At the back of a pneumatic slide this plate joins two moving 16 mm guide rods and strikes the shock absorber that ends the outward stroke; 1,200 are made a year. With the fixed cylinder's axis as datum, the rods lie at 40 mm each side, plain and chromed, and must be gripped without being machined; the absorber's 11.5 mm head meets the front face at 27 mm left and 18 mm down with up to 600 N, of which 502 N goes to the left rod and 98 N to the right. The plate passes over the cylinder's rear cap, 29.5 mm across its corners, with an air fitting 13 mm across flats and a hose rising from it, and must stay above the machine bed 31 mm below and within 65 mm of the axis on each side. Its top edge needs two M6 holes, one above each rod, threaded 7 mm deep.

The hose rises through the plate's path, so the plate is a U: a 43 mm round-bottomed notch, open at the top, clears the cap's corners by 6.75 mm. I mill it from 14 mm 6061-T6, 106 × 50 mm, and ream both rod bores in one set-up.

Under the notch a neck 8 mm deep remains. The right rod's 98 N bends it by 98 × 40 = 3,900 N mm, or 15 MPa over 8 × 14² / 6 = 261 mm³. The rod lies 25.5 mm above the neck's middle, so 98 × 25.5 = 2,500 N mm of twist adds about 12 MPa of shear.

Each rod is clamped. A 1.5 mm slit runs from the bore down through the lower edge, and an M6 screw crosses it 20 mm below the rod's axis. At 3 N m the screw pulls with about 2,500 N. With friction of 0.15 on both sides of the rod I estimate 750 N of grip against 502 N, to be tested.

A closing clamp holds its rod against the bore's inner side, so the bores lie 0.015 mm further out than the rods.

CAD program (FreeCAD, mm):

```python
"""Tie plate."""

import FreeCAD as App
import Part
from FreeCAD import Vector
from math import radians, tan

ROD_X = 40
SIDES = (-1, 1)
M6 = (6, 1, 5)
DRILL_POINT = 140
RUN_OUT = 3  # pitches that a blind hole is drilled past its thread
LEAD_IN, FINE_LEAD_IN = 0.4, 0.3
CORNER = 0.6  # chamfer on the plate's corners
M6_CLEAR = 6.6
M6_CBORE = 11
GUIDE_D = 16
GUIDE_PLAY = 0.03
PLATE_T, PLATE_TOP = 14, 20.5
EDGE_THREAD = 7  # depth
TIE_W, TIE_H = 106, 50
NOTCH_W = 43
SLIT_W = 1.5
TIE_BORE_X = ROD_X + GUIDE_PLAY / 2  # a closed clamp holds its rod against the bore's inner side
CLAMP_LEVEL = -20
CLAMP_CBORE_DEPTH, CLAMP_THREAD_END = 7.5, 26  # from the end face


def point_length(d):
    return d / 2 / tan(radians(DRILL_POINT / 2))


def drilled_depth(thread, depth):
    return depth + RUN_OUT * thread[1]


def lead_in(d, mouth, inward, size=LEAD_IN):
    """The chamfer at the mouth of a hole."""
    return Part.makeCone(d / 2 + size, d / 2, size, mouth, inward)


def bored(d, depth, mouth, inward):
    return Part.makeCylinder(d / 2, depth, mouth, inward)


def drilled(d, depth, mouth, inward):
    point = Part.makeCone(d / 2, 0, point_length(d), mouth + inward * depth, inward)
    return [bored(d, depth, mouth, inward), point]


def tapped(thread, depth, mouth, inward):
    return drilled(thread[2], drilled_depth(thread, depth), mouth, inward) + [bored(thread[0], depth, mouth, inward)]


def plate_outline(width, top, bottom, gap):
    """A plate's face, with a round-bottomed gap from the axis up through its top edge."""
    right = [
        (gap / 2, 0),
        (gap / 2, top - CORNER),
        (gap / 2 + CORNER, top),
        (width / 2 - CORNER, top),
        (width / 2, top - CORNER),
        (width / 2, bottom + CORNER),
        (width / 2 - CORNER, bottom),
    ]
    left = [(-x, y) for x, y in reversed(right)]
    points = [Vector(x, y, 0) for x, y in right + left]
    sides = Part.makePolygon(points)
    round_bottom = Part.Arc(points[-1], Vector(0, -gap / 2, 0), points[0]).toShape()
    return Part.Face(Part.Wire(sides.Edges + [round_bottom]))


def edge_holes(mouth):
    """The two M6 holes in the plate's top edge, one above each rod."""
    holes = []
    for s in SIDES:
        place, inward = Vector(s * ROD_X, PLATE_TOP, PLATE_T / 2), Vector(0, -1, 0)
        holes += tapped(M6, EDGE_THREAD, place, inward)
        holes.append(lead_in(M6[0], place, inward, mouth))
    return holes


plate = plate_outline(TIE_W, PLATE_TOP, PLATE_TOP - TIE_H, NOTCH_W).extrude(Vector(0, 0, PLATE_T))

cuts = []
for s in SIDES:
    bottom, top = Vector(s * TIE_BORE_X, 0, 0), Vector(s * TIE_BORE_X, 0, PLATE_T)
    cuts.append(bored(GUIDE_D, PLATE_T, bottom, Vector(0, 0, 1)))
    cuts.append(lead_in(GUIDE_D, bottom, Vector(0, 0, 1)))
    cuts.append(lead_in(GUIDE_D, top, Vector(0, 0, -1)))
cuts += edge_holes(FINE_LEAD_IN)
# A clamp for each rod: a screw from the end face across a slit
for s in SIDES:
    place, inward = Vector(s * TIE_W / 2, CLAMP_LEVEL, PLATE_T / 2), Vector(-s, 0, 0)
    cuts += tapped(M6, CLAMP_THREAD_END, place, inward)
    cuts.append(bored(M6_CLEAR, TIE_W / 2 - ROD_X, place, inward))
    cuts.append(bored(M6_CBORE, CLAMP_CBORE_DEPTH, place, inward))
for s in SIDES:
    cuts.append(Part.makeBox(SLIT_W, TIE_H, PLATE_T, Vector(s * ROD_X - SLIT_W / 2, -TIE_H, 0)))

for tool in cuts:
    plate = plate.cut(tool)

result = plate.removeSplitter()
Part.show(result)
```
